Our pump limits its own power by weighing pressure against stroke. A small plunger rides crosswise in the stroking piston and presses on a rocker with a force that follows delivery pressure. Please design the plunger; we need 1,200 a year.

Count from the stroking piston's axis towards the rocker:

- Bore: 5 mm, reamed in hardened steel, open at 35 mm. Delivery oil fills it behind the plunger, up to 350 bar.
- Spring: 4.5 mm outside, pushing on the plunger's inner end at 5.5 mm.
- Shoe: a bronze cup of 2.5 mm radius, centred at 57 mm. Its lip closes 1.3 mm past the centre, to a 4.3 mm mouth, and must be able to tilt.

The shoe slides 21 mm across the rocker as the stroke changes, so friction pulls sideways on the plunger. The rocker also tilts by up to 3.6°, which moves the plunger 1.3 mm along its bore. Leakage must stay small without a soft seal, whose friction would falsify the force.

The force has to follow pressure alone, so the plunger seals only by its fit: 4.98 mm in a 5 mm bore, over at least 28 mm of length. At 350 bar it pushes with 35 × 19.6 = 690 N.

It is 54 mm long and ends in a ball of 2.49 mm radius for the shoe. Behind the ball a 3.5 mm neck leaves 0.4 mm all round inside the shoe's mouth, so the shoe can tilt and lie flat on the rocker. The neck carries 690 / 9.6 = 72 N/mm² in compression.

Sideways force bends the plunger where it leaves the bore, up to 23.3 mm from the ball's centre. With a friction coefficient of 0.1, friction gives 69 N, and the rocker's tilt adds 690 × tan 3.6° = 43 N. Together that is 112 N × 23.3 mm / 12.1 mm³ = 216 N/mm².

Hardened 100Cr6 bears this easily and resists wear in the bore and under the shoe. The plunger is turned, hardened right through, then ground on its diameter and ball, because the fit depends on hundredths of a millimetre.

The part in OpenSCAD (millimetres):

```openscad
// Plunger. z = 0 is its inner end, 5.5 mm from the stroking piston's axis; z points to the rocker.

$fn = 96;

SPOOL_PLAY = 0.02;
PLUNGER_D = 5;
PLUNGER_L = 54;
PLUNGER_NECK_R = 1.75;

PLUNGER_R = (PLUNGER_D - SPOOL_PLAY) / 2;
PLUNGER_BALL = PLUNGER_L - PLUNGER_R;

// Points of an arc around [0, z], from angle a to angle b
function arc(r, z, a, b, n = $fn / 2) =
    [for (i = [0:n]) let (t = a + (b - a) * i / n) [r * cos(t), z + r * sin(t)]];

function plunger_profile(r) = concat(
    [[r, 0], [r, PLUNGER_BALL - 4], [PLUNGER_NECK_R, PLUNGER_BALL - 3]],
    arc(r, PLUNGER_BALL, -acos(PLUNGER_NECK_R / r), 90)
);

module plunger() {
    rotate_extrude()
        polygon(concat([[0, 0]], plunger_profile(PLUNGER_R)));
}

plunger();
```
